- Purpose: to bond a transformer's laminated core and its front foot rail to the earthed terminal bracket. The cabinet's fuse is 25 A.
- Heights are from the cabinet floor, distances from the unit's lengthwise centre line.
- Bracket: a flat sole, underside at 124 mm, reaching out to 122.5 mm. It has an M5 thread at 117 mm, entered from below.
- Core: side face at 90 mm, from 44 to 124 mm high. The part must bond the sheet edges here, on this side only, so that no loop encloses the flux.
- Rail: upright face at 83 mm, with an M5 thread 15 mm high, in the same cross plane as the bracket's. Below 8 mm the rail curves outward.
- Keep clear: a key comes straight down through a 19 mm hole in the sole at 102 mm, its axis 9.5 mm ahead of the two threads.
- 1,500 a year.

One strip can touch all three parts, since their faces lie one below the other. It is laser cut from 2.5 mm galvanised sheet, 20 mm wide, and bent with an inside radius of one thickness.

- **Head:** turned outward under the sole, with a 5.5 mm hole for the M5 screw.
- **Upright:** it lies on the core's side. Its outer face is at 92.5 mm, just where the key's way begins.
- **Crank:** 30° from the upright, starting just below the core, it steps 7 mm in to the rail. The end stops 9 mm above the floor, clear of the rail's curve.
- **Notch:** half the head's width is cut away beside the key, and 8 mm down the upright, which takes the bend out of the way too.

The notch leaves a neck of 10 x 2.5 mm. Even at that section all along, the resistance is 0.14 Ω·mm²/m × 0.14 m / 25 mm² = 0.8 mΩ. The upright is welded to the sheets along its cut edge, which is bare of zinc. The edge beside the key ends at the notch, 8 mm below the core's top, and the other one leaves the core in the bend, 5 mm below it. So the seam must run on alone over the sheets up to 124 mm, or the top ones stay unbonded.

CAD program (build123d, mm):

```python
"""Earth strap."""

from math import radians, tan
from build123d import *

LEG = 60
CORE_W = 3 * LEG
PACKET, PACKETS = 5, 16
STACK = PACKET * PACKETS
RAIL_H = 44
RAIL_HAT = 166
FIX_Y = 102
CORE_TOP = RAIL_H + STACK
BRACKET_W = 245
ACCESS_D = 19
STRAP_T, STRAP_W, STRAP_END, STRAP_HOLE, STRAP_NOTCH = 2.5, 20, 9, 5.5, 8
CRANK, CRANK_Z = 30, 42
BOND_Y = 117
BOND_Z = 15


def strap_line():
    """Corners of the earth strap's middle line, in y and z: under the sole, down the yoke, in to the rail's leg."""
    side, leg, top = (CORE_W + STRAP_T) / 2, (RAIL_HAT + STRAP_T) / 2, CORE_TOP - STRAP_T / 2
    return [(BRACKET_W / 2, top), (side, top), (side, CRANK_Z), (leg, CRANK_Z - (side - leg) / tan(radians(CRANK))), (leg, STRAP_END)]


with BuildPart() as strap:
    with BuildSketch(Plane.YZ):
        with BuildLine():
            FilletPolyline(*strap_line(), radius=1.5 * STRAP_T)
        trace(line_width=STRAP_T)
    extrude(amount=STRAP_W / 2, both=True)
    with Locations((0, 0, CORE_TOP - STRAP_NOTCH)):  # clear of the key's way
        Box(STRAP_W, FIX_Y + ACCESS_D / 2, STRAP_NOTCH, align=Align.MIN, mode=Mode.SUBTRACT)
    with Locations((0, BOND_Y, CORE_TOP), Pos(0, RAIL_HAT / 2, BOND_Z) * Rot(X=90)):
        Hole(STRAP_HOLE / 2, STRAP_T)

result = strap.part
```
